A wheeled cart holds strap and control gear. Its long side is split by a slanting seam: a removable panel above, and this fixed panel below.

Positions are from the cart's lower left corner.

- Frame of 25.4 mm steel tube behind it: a post at the left edge, a rail along the bottom, and a post centred at 843.
- The upper panel's edge runs from 909.5 high at the left to 128.5 high at 843.
- The next lower panel starts at 867. A screw of the upper panel sits on the post at 843, 160 high.
- A braking resistor behind the panel gives off 550 W for 8 s in every 45 s, about 100 W on average. That heat must get out, but fingers must not get in.
- The control gear has its own closed cabinet.
- 40 a year.

The seam makes this panel nearly a triangle. Its slanting edge runs parallel to the upper panel's, 9 lower, so that the upper one lifts off without scraping paint. On the right it ends at 848 and 119.5 high: it covers most of the post for welding and stays under the screw at 160.

Flat S235 sheet of 1.52 is enough, since post, rail and post carry it on three sides. The long slanting edge is free, which I accept for a panel that bears nothing.

For the heat it has 18 upright slots, 5 x 140, in six groups of three. Together they open 125 cm², spread from low to high, so that cool air enters below and warm air leaves above. At 5 wide they keep fingers out. All of them miss the frame tubes, and stay at least 26 under the slanting edge.

Outline and slots are laser-cut in one pass, with no folds.

CAD program (CadQuery, mm):

```python
"""Cart side."""

import cadquery as cq

T15 = 1.52
CART_X = (1162, 2330)
CART_L = CART_X[1] - CART_X[0]
SEAM, SEAM_GAP = [(0, 905), (843, 124), (CART_L, 124)], 9  # from the cart's lower left corner
SIDE_END = 848
VENT, VENT_STEP = (5, 140), 37
SIDE_VENTS = [(100, 675), (100, 410), (100, 140), (372, 410), (372, 140), (644, 140)]


def outline(points, radius):
    return cq.Sketch().polygon([*points, points[0]]).vertices().fillet(radius).reset()


SILL_H = SEAM[1][1] - SEAM_GAP / 2


def vented(edge, vents):
    return (
        cq.Workplane("XY")
        .placeSketch(outline(edge, 1))
        .extrude(T15)
        .pushPoints([(x + k * VENT_STEP, z) for x, z in vents for k in (-1, 0, 1)])
        .slot2D(VENT[1], VENT[0], 90)
        .cutBlind(T15)
    )


result = vented(
    [(0, 0), (SIDE_END, 0), (SIDE_END, SILL_H), (SEAM[1][0], SILL_H), (0, SEAM[0][1] - SEAM_GAP / 2)],
    SIDE_VENTS,
)
```
